Inside a robot's wrist, this hollow shaft carries a bevel gear. A second shaft turns within it.

Distances run along the axis from the point where the gear axes cross.
- Bevel gear: bore 45 mm, hub ending at 65, then a 0.5 mm shim; key 6 x 6 x 16 centred at 56.
- Two 6008 ball bearings outside, at 70 to 85 and 165 to 180. The shaft must be held endwise in them.
- Inside, for the second shaft: a 6904 bearing at 36 to 45, and a 20 x 26 x 17 needle cage from 95, whose rollers run directly on this part.
- The second shaft's body is 24 mm in diameter between the two.
- A drive shaft with a module 1, 26-tooth spline enters from the rear, between 190 and 212.
- Peak torque 35 N m at up to 2,250 rpm, in grease.
- 700 a year.

The needles run on this shaft's own bore, so that bore must be hard, while the rest should stay tough. This points to 16MnCr5: turned, keyed and splined soft, then case-hardened and ground on its seats.

Outside, the shaft steps from 45 mm under the gear to a 54 mm collar at 65.5, against which gear and shim seat. Behind it a 46 mm shoulder locates the first bearing. The 40 mm journal runs on through both bearings, and a circlip groove at 180 holds the row together.

Inside, the 6904's seat leaves a wall of 4 mm under the gear. The keyway therefore starts behind that bearing, at 48, where the bore is only 27 mm and 5.5 mm of steel remains under the key. The needle track is 26.02 mm in diameter, with a shoulder that stops the cage at the rear.

The splined socket starts at 190 with a 4 mm undercut, 29 mm in diameter, where the spline cutter runs out. The wall there is still 5.5 mm.

CAD program (FreeCAD, mm):

```python
"""J5 bevel shaft."""

import math

import FreeCAD as App
import Part
from FreeCAD import Vector

UP = Vector(0, 0, 1)
BACK = Vector(1, 0, 0)


def polar(r, angle):
    return r * math.cos(math.radians(angle)), r * math.sin(math.radians(angle))


SNUG = 0.012
HOLLOW_KEY = dict(shaft=45, w=6, h=6, length=16, sunk=3.5)  # DIN 6885 A
BEARING = {"6008": (40, 68, 15), "6012": (60, 95, 18), "6205": (25, 52, 15), "6904": (20, 37, 9)}  # all sealed (2RS)
SLIDING = ("6008", "6012")  # their outer rings slide into the seats (H6), so that nothing is pressed through the balls
J5_SPLINE = dict(module=1, teeth=26)
SHIM = 0.5  # DIN 988, behind each bevel gear; chosen at assembly for its mounting distance and 0.05 to 0.1 of backlash
HOLLOW_HUB_END = 65
J6_HUB_END = 35.5
SPLINE_L = 22
UNDERCUT = 4  # the groove in which the cutter of a blind spline or keyway runs out
J5_SHAFT_START = 190


def pitch_d(gear):
    return gear["module"] * gear["teeth"]


def tip_d(gear):
    return gear["module"] * (gear["teeth"] + 2)


def socket_d(spline):
    return round(spline["module"] * (spline["teeth"] - 1.6) * 2) / 2


CARRIER_BEARINGS = (70, 165)


def outline(points):
    """A face through points."""
    return Part.Face(Part.makePolygon(points + points[:1]))


def turned(profile):
    """A lathe profile about z through points (diameter, z) or (diameter, z, chamfer)."""
    spots, points = [Vector(p[0] / 2, 0, p[1]) for p in profile], []
    for k, (p, here) in enumerate(zip(profile, spots)):
        beside = (spots[k - 1], spots[(k + 1) % len(spots)])
        points += [here + (other - here).normalize() * p[2] for other in beside] if len(p) > 2 else [here]
    return outline(points).revolve(Vector(0, 0, 0), UP, 360)


def half_tooth(module, teeth, r, thinner):
    """Half the angle, in radians, of a 20 degree involute tooth at radius r."""
    pressure, pitch_r = math.radians(20), module * teeth / 2
    here = math.acos(min(pitch_r * math.cos(pressure) / r, 1))
    return math.pi / 2 / teeth - thinner / 2 / pitch_r + math.tan(pressure) - pressure - math.tan(here) + here


def gear_sketch(gear, thinner, heights):
    """All teeth, one of them on +x, through these heights (in modules) over the pitch circle."""
    module, teeth = gear["module"], gear["teeth"]
    radii = [pitch_d(gear) / 2 + h * module for h in heights]
    flank = [(r, math.degrees(half_tooth(module, teeth, r, thinner))) for r in radii]
    return [polar(r, 360 * k / teeth + side * a) for k in range(teeth) for side in (-1, 1) for r, a in flank[::-side]]


def splined(spline, z0, z1):
    points = gear_sketch(spline, 0, (-1.25, -0.1, 1.15))
    return outline([Vector(x, y, z0) for x, y in points]).extrude(UP * (z1 - z0))


def undercut(d, z0, z1):
    """A groove in a bore."""
    return Part.makeCylinder(d / 2, z1 - z0, Vector(0, 0, z0))


def blind_splined(part, spline, z0, z1):
    """A socket whose teeth end in an undercut; the shaft stops at z0, against its far wall."""
    part = part.cut(undercut(math.ceil(tip_d(spline) + 1), z0, z0 + UNDERCUT))
    return part.cut(splined(spline, z0 + 1, z1))


def keyseat(key, z):
    x, r = key["shaft"] / 2 - key["sunk"], key["w"] / 2
    low, high = z - key["length"] / 2, z + key["length"] / 2
    a, b = Vector(x, -r, low + r), Vector(x, -r, high - r)
    c, d = Vector(x, r, high - r), Vector(x, r, low + r)
    slot = Part.Wire([
        Part.LineSegment(a, b).toShape(),
        Part.Arc(b, Vector(x, 0, high), c).toShape(),
        Part.LineSegment(c, d).toShape(),
        Part.Arc(d, Vector(x, 0, low), a).toShape(),
    ])
    return Part.Face(slot).extrude(BACK * key["h"])


def seats(name):
    """A bearing's journal, housing bore and width."""
    d, outside, w = BEARING[name]
    return d + SNUG, outside + (SNUG if name in SLIDING else -SNUG), w


J6_BEARING, NEEDLE_CAGE, CAGE_Z = J6_HUB_END + SHIM, (20, 26, 17), 95  # the J6 pinion's two bearings stand 63 apart, and its mesh 21 before them
NEEDLE_BORE = NEEDLE_CAGE[1] + 0.02
CAGE_FLOAT = 0.3
CLIP_Z = CARRIER_BEARINGS[1] + BEARING["6008"][2]
HOLLOW_KEY_Z = HOLLOW_HUB_END - 1 - HOLLOW_KEY["length"] / 2

d, (_, seat, w), end, bore = seats("6008")[0], seats("6904"), J5_SHAFT_START + SPLINE_L, socket_d(J5_SPLINE)
cage, stub, collar, front = CAGE_Z + NEEDLE_CAGE[2] + CAGE_FLOAT, HOLLOW_KEY["shaft"] + SNUG, HOLLOW_HUB_END + SHIM, CARRIER_BEARINGS[0]

part = turned([
    (stub, J6_BEARING - 1, 0.6), (stub, collar), (54, collar, 0.3), (54, front - 1, 0.3), (46, front - 1), (46, front), (d, front),
    (d, CLIP_Z), (37.5, CLIP_Z), (37.5, CLIP_Z + 1.85), (d, CLIP_Z + 1.85), (d, end, 1),  # groove for DIN 471 40
    (bore, end, 0.5), (bore, cage), (NEEDLE_BORE, cage), (NEEDLE_BORE, CAGE_Z - 2), (27, CAGE_Z - 2.5), (27, J6_BEARING + w + 1), (32, J6_BEARING + w + 1),
    (32, J6_BEARING + w), (seat, J6_BEARING + w), (seat, J6_BEARING - 1, 0.5),
])
part = part.cut(keyseat(HOLLOW_KEY, HOLLOW_KEY_Z))
part = blind_splined(part, J5_SPLINE, J5_SHAFT_START, end)

result = part
Part.show(result)
```
